A conveyor belt slides over a stainless sheet 2 mm thick, and people step on it. The sheet needs stiffening from below at three places: 300 pieces a year in all.

The sheet is 810 mm wide over its two side flanges, which turn down and are screwed to the conveyor's sides. From the centreline, the flanges' inner faces are at 403 mm each way, and nuts on them stand 2 mm further in. The belt's return run passes 78 mm below the sheet's underside. The belt wears the sheet's upper face, so nothing may stand above it.

Take a foot as 1000 N at mid-width, right over one stiffener. UV-C light and disinfectant reach the area.

A folded hat section gives the most stiffness for one strip of sheet: a 60 mm trough, 24 mm deep, with a flange on each side, 100 mm wide overall. The flanges lie against the bed and are spot welded, so no screw head reaches the belt.

It is 304, 2 mm thick like the bed. The two weld well, and neither needs a coating that light or disinfectant could attack.

1000 N in the middle of 810 mm gives 203 N m. The hat alone has a second moment of about 25 700 mm⁴, so the stress is about 110 MPa; the bed's sheet welded on top lowers it.

At 780 mm long it stops 11 mm short of the nuts on the side flanges. Its depth leaves 54 mm to the return run.

The model, in CadQuery:

```python
"""Bed bearer."""

import cadquery as cq

TRAY = 2
DRUM_HALF = 390
BEARER_DEPTH = 24


def along(*places):
    """Picks the lengthwise edges at these (|y|, z)."""
    def test(edge):
        c = edge.Center()
        return any(abs(abs(c.y) - y) < 0.01 and abs(c.z - z) < 0.01 for y, z in places)
    return test


near = [(-50, 0), (-30, 0), (-30, TRAY - BEARER_DEPTH), (30, TRAY - BEARER_DEPTH), (30, 0), (50, 0)]
far = [
    (-50, -TRAY),
    (-30 - TRAY, -TRAY),
    (-30 - TRAY, -BEARER_DEPTH),
    (30 + TRAY, -BEARER_DEPTH),
    (30 + TRAY, -TRAY),
    (50, -TRAY),
]

bearer = (
    cq.Workplane("YZ")
    .polyline(near + far[::-1])
    .close()
    .extrude(DRUM_HALF, both=True)
)
# outsides of the bends, then insides
bearer = bearer.edges("|X").filter(along((30, 0), (30 + TRAY, -BEARER_DEPTH))).fillet(2 * TRAY)
bearer = bearer.edges("|X").filter(along((30 + TRAY, -TRAY), (30, TRAY - BEARER_DEPTH))).fillet(TRAY)

result = bearer
```
